Our track wheels are a stack of plastic discs on a metal hub, held by four M5 bolts. At the inner end of the stack we need a part that keeps the discs on the hub and gives the lock nuts a seat.

Measured from the wheel's axis: the hub's barrel is 35.9 mm in diameter and sticks out through the stack. The bolts stand on a 27 mm radius, equally spaced, inside metal sleeves of 10 mm outside diameter whose ends are flush with the plastic. The clamping force must go into the sleeves, because plastic under lasting pressure creeps. Openings in the disc begin at a radius of 38.5 mm and should stay free, so that mud falls out. A skidding turn can push the discs sideways with 330 N. 400 a year.

A flat ring does both jobs, laser-cut from 3 mm 5052-H32 and tumbled to take off the edges.

Under each nut it bears on the end of a sleeve, so the bolt's tension runs from metal to metal. Between the sleeves it only lies against the plastic and stops it from moving off the hub. Four separate washers would seat the nuts too, but would hold the disc at four small spots.

The outside diameter is 76 mm, half a millimetre inside the disc's openings all round. The bore is 36.2 mm, which clears the hub's barrel by 0.15 mm and centres the ring well enough. The four holes are 5.5 mm. That leaves 8.2 mm of metal outside them and 6.1 mm inside.

The model, in CadQuery:

```python
"""Wheel ring."""

import cadquery as cq

SHEET = 3
M5_CLEAR = 5.5
LASER_PLAY = 0.2
WHEEL_SPACER_D = 76
WHEEL_BOLTS, WHEEL_BOLT_R = 4, 27  # how many bolts, and the radius that they stand on
HUB_D = 36

result = (
    cq.Workplane("XY")
    .circle(WHEEL_SPACER_D / 2)
    .circle((HUB_D + LASER_PLAY) / 2)
    .polarArray(WHEEL_BOLT_R, 0, 360, WHEEL_BOLTS)
    .circle(M5_CLEAR / 2)
    .extrude(SHEET)
)
```
